- Rear wall of a robot wrist's gear chamber. It carries four shaft supports and keeps grease out of the hollow arm behind.
- Datum: main axis and front face (0), mm rearward.
- Front: housing with a 214 mm chamber. Rear: arm tube with a 280.2 mm socket, 43.7 deep. Twelve M10 screws at radius 119 pass through, 24° apart in two groups of six, above and below.
- On the axis: a 6006 bearing at 14 to 27, a 6004 at 32 to 44, and a 20 x 42 x 7 seal at 45 to 52.
- 72 mm to each side: a bearing cartridge with a 70 mm body and a 98 x 12 flange, flush with the front face, on four M6 at radius 42.
- In the chamber, each cartridge's pinion (module 2) meshes with a wheel on the axis. One wheel's shaft runs in the 6006, the other's in a bearing of the housing.
- Gears push each cartridge with up to 1.6 kN. Parts run up to 40 K warm.
- 800 a year.

The gears mesh only if all four supports keep their distances, so one solid plate holds them. I machine it from 6061-T6: a 280 mm disc, 44 mm thick, clamped between housing and arm tube by their own twelve screws. It stands 0.3 mm proud of the socket, so the screws do grip it. A 3 mm spigot of 214 h6 centres it in the chamber, which I ask the housing's designer to bore to H7: that leaves the plate at most 0.04 mm off the axis. With 0.2 mm of play, which does for a plain cover, it could sit 0.1 mm off. The wheel that runs in the housing would then mesh up to 0.1 mm too deep or too shallow, which changes its backlash by 0.07 mm.

Each cartridge gets a 70 mm through bore and a pocket 99 mm wide and 12 deep for its flange. The pockets break into the centre bore, which is why the 6006 sits behind them. There, 9.5 mm of metal remain between its seat and the cartridge bores.

The 6004 and the seal share one bore, which runs on through a 56 mm boss at the rear. The bearing seats are 0.04 % tighter than they would be in steel, as aluminium outgrows the rings by that much in 40 K.

CAD program (CadQuery, mm):

```python
"""Back plate. x runs rearward along the main axis from the wrist's centre; the front face, the brief's 0, lies at x = 617."""

import math
import cadquery as cq

PITCH = {3: 0.5, 4: 0.7, 5: 0.8, 6: 1, 8: 1.25, 10: 1.5, 12: 1.75, 16: 2, 20: 2.5, 24: 3}  # ISO 261 coarse
CORE = {3: 2.5, 4: 3.3, 5: 4.2, 6: 5, 8: 6.8, 10: 8.5, 12: 10.2, 16: 14, 20: 17.5, 24: 21}  # tap drills
CLEAR = {3: 3.4, 4: 4.5, 5: 5.5, 6: 6.6, 8: 9, 10: 11, 12: 13.5, 16: 17.5, 20: 22}  # ISO 273 medium
POINT = 140  # drill point
LEAD = 0.5  # lead-in chamfer of shafts and seats
PRESS = 0.012  # interference of bearings: k5 on their shafts, N6 in their seats
WARM_PRESS = 0.0004  # a seat in aluminium is tighter by this share of its size, which it outgrows its ring by in 40 K
CLOSE_PILOT = 0.03  # play, as drawn, of a centring rim that lines up gears: h6 in H7


def polar(radius, angle):
    return radius * math.cos(math.radians(angle)), radius * math.sin(math.radians(angle))


BEARINGS = {"6004": (20, 42, 12), "6006": (30, 55, 13)}


def snug(kind):
    """A bearing's seat."""
    return BEARINGS[kind][1] - PRESS


def warm_snug(kind):
    """A bearing's seat in aluminium."""
    return round(snug(kind) - WARM_PRESS * BEARINGS[kind][1], 3)


CENTRE_SEAL = (20, 42, 7)


def groups(radius, angles, count=2):
    return [polar(radius, 360 * k / count + a) for k in range(count) for a in angles]


SHAFT_OFFSET = 72
CARTRIDGE_D = 70
CARTRIDGE_FLANGE = 98
CARTRIDGE_LIP = 12
CARTRIDGE_BOLTS = groups(42, (60, 120))
CARTRIDGE_BOLT_SIZE, CARTRIDGE_BOLT_GRIP, CARTRIDGE_BOLT_LENGTH = 6, 5.5, 16
HOUSING_END = 617
CHAMBER_R = 107
BACK_PLATE_R = 140
BACK_PLATE_END = HOUSING_END + 44
EXTENSION_BOLTS = groups(119, (30, 54, 78, 102, 126, 150))
EXTENSION_BOLT_SIZE = 10
TUBE_BEARING_X, CENTRE_BEARING_X = HOUSING_END + 14, BACK_PLATE_END - BEARINGS["6004"][2]
BOSS_END = BACK_PLATE_END + CENTRE_SEAL[2] + 1

spigot, tube, centre = CHAMBER_R - CLOSE_PILOT / 2, warm_snug("6006") / 2, warm_snug("6004") / 2
shoulder = TUBE_BEARING_X + BEARINGS["6006"][2]

# turned body, as (x, radius)
plate = (
    cq.Workplane("XY")
    .polyline([
        (HOUSING_END - 3, tube + LEAD),
        (HOUSING_END - 3, spigot - 1),
        (HOUSING_END - 2, spigot),
        (HOUSING_END, spigot),
        (HOUSING_END, BACK_PLATE_R),
        (BACK_PLATE_END - 1, BACK_PLATE_R),
        (BACK_PLATE_END, BACK_PLATE_R - 1),
        (BACK_PLATE_END, 28),
        (BOSS_END, 28),
        (BOSS_END, centre + LEAD),
        (BOSS_END - LEAD, centre),
        (CENTRE_BEARING_X, centre),
        (CENTRE_BEARING_X, 18),
        (shoulder + 1, 18),
        (shoulder + 1, 23),
        (shoulder, 23),
        (shoulder, tube),
        (HOUSING_END - 3 + LEAD, tube),
    ])
    .close()
    .revolve(360, (0, 0, 0), (1, 0, 0))
)

# through holes of the extension's bolts
plate = plate.cut(
    cq.Workplane("YZ", origin=(HOUSING_END, 0, 0))
    .pushPoints(EXTENSION_BOLTS)
    .circle(CLEAR[EXTENSION_BOLT_SIZE] / 2)
    .extrude(45)
)

# tapped hole of a cartridge bolt, as (radius, depth)
thread = math.ceil(CARTRIDGE_BOLT_LENGTH - CARTRIDGE_BOLT_GRIP + 1.5 * PITCH[CARTRIDGE_BOLT_SIZE])
depth = thread + math.ceil(2.5 * PITCH[CARTRIDGE_BOLT_SIZE])
core = CORE[CARTRIDGE_BOLT_SIZE] / 2
tapped = (
    cq.Workplane("XZ")
    .polyline([
        (0, 0),
        (CARTRIDGE_BOLT_SIZE / 2, 0),
        (CARTRIDGE_BOLT_SIZE / 2, thread),
        (core, thread),
        (core, depth),
        (0, depth + core / math.tan(math.radians(POINT / 2))),
    ])
    .close()
    .revolve(360, (0, 0, 0), (0, 1, 0))
    .val()
)

# cartridges: flange recess, bore and tapped holes
for side in (1, -1):
    face = cq.Workplane("YZ", origin=(HOUSING_END + CARTRIDGE_LIP, side * SHAFT_OFFSET, 0))
    plate = (
        plate
        .cut(face.circle((CARTRIDGE_FLANGE + 1) / 2).extrude(-(CARTRIDGE_LIP + 4)))
        .cut(face.circle(CARTRIDGE_D / 2).extrude(32.5))
        .cut(face.pushPoints(CARTRIDGE_BOLTS).eachpoint(lambda place: tapped.moved(place), useLocalCoordinates=True))
    )

result = plate
```
